Pipework and mains wiring of a vacuum oven lie in a bay at its side. This part closes the bay, lets its warm air out and comes off for service.

Datum: the middle of the opening in the cabinet's skin.

1. The opening is 581 × 634 with corners of radius 3. The skin is 1.5 thick, and seats behind its edges let the cover lie flush.
2. An M4 thread waits 304 above the datum. Its screw makes sure that a tool is needed.
3. Two bought latches snap in 133 to either side, 250 up. Their bodies are 24.8 × 74.8, their frames 30 × 80, and their catches grip 1.5.
4. Hooks on the back, 200 to either side, hold the lower edge.
5. A fan drives out 30 m³/h. Slots elsewhere share it, but may be blocked by a wall.
6. Fingers and drips from above must stay out.

Volume: 600 a year.

The part is a flat sheet with many equal vents, which suits a turret press: one louvre tool strikes 26 times, and the same set-up punches the other openings. At 600 a year a press tool of its own isn't needed. Skin and latches both ask for 1.5 mm, here DC01, powder coated.

The sheet is 579 × 632, so it has 1 mm of gap on every side.

The louvres stand in two columns of 13 at a pitch of 30, each 60 long and raised by 4. They open downward, so drips run off over them, and the mouth is only 2.5 mm high, too low for a finger. Together they open about 26 × 136 mm² = 35 cm². If they had to pass all the air, it would leave at 30 / 3,600 / 0.0035 = 2.4 m/s.

The columns are centred 133 mm to either side, below the latches, whose cut-outs are 25 × 75. The screw's hole is 5 mm, which gives an M4 screw 0.5 all round.

The part in CadQuery (millimetres):

```python
"""Side cover."""

import cadquery as cq

HEIGHT = 674
BOTTOM = 82  # the castors' height
MID_Z = BOTTOM + HEIGHT / 2
SHEET = 1.5
HATCH_W, HATCH_H, HATCH_R, HATCH_GAP = 581, 634, 3, 1
LOUVRE_L, LOUVRE_W, LOUVRE_H = 60, 12, 4
LOUVRE_PITCH, LOUVRES, LOUVRE_SPAN = 30, 13, 266
LATCH_Z = 669
LATCH_CUT = (25, 75)
HATCH_SCREW_Z = 723


def louvre():
    half, lip = LOUVRE_L / 2, -LOUVRE_W / 2
    ends = (
        cq.Workplane("XZ")
        .polyline([(-half, 0), (half, 0), (half - LOUVRE_H, LOUVRE_H), (LOUVRE_H - half, LOUVRE_H)])
        .close()
        .extrude(LOUVRE_W, both=True)
    )
    return (
        cq.Workplane("YZ")
        .polyline([(lip, 0), (-lip, 0), (lip, LOUVRE_H)])
        .close()
        .extrude(half, both=True)
        .intersect(ends)
    )


form = louvre()
louvres = (
    cq.Workplane("XY")
    .rarray(LOUVRE_SPAN, LOUVRE_PITCH, 2, LOUVRES)
    .eachpoint(lambda loc: form.val().moved(loc))
)

cover = (
    cq.Workplane("XY")
    .rect(HATCH_W - 2 * HATCH_GAP, HATCH_H - 2 * HATCH_GAP)
    .extrude(-SHEET)
    .edges("|Z")
    .fillet(HATCH_R - HATCH_GAP)
    .union(louvres)
    .cut(louvres.translate((0, 0, -SHEET)))
    .pushPoints([(x, LATCH_Z - MID_Z) for x in (-LOUVRE_SPAN / 2, LOUVRE_SPAN / 2)])
    .rect(*LATCH_CUT)
    .cutThruAll()
    .pushPoints([(0, HATCH_SCREW_Z - MID_Z)])
    .circle(5 / 2)
    .cutThruAll()
)

result = cover
```
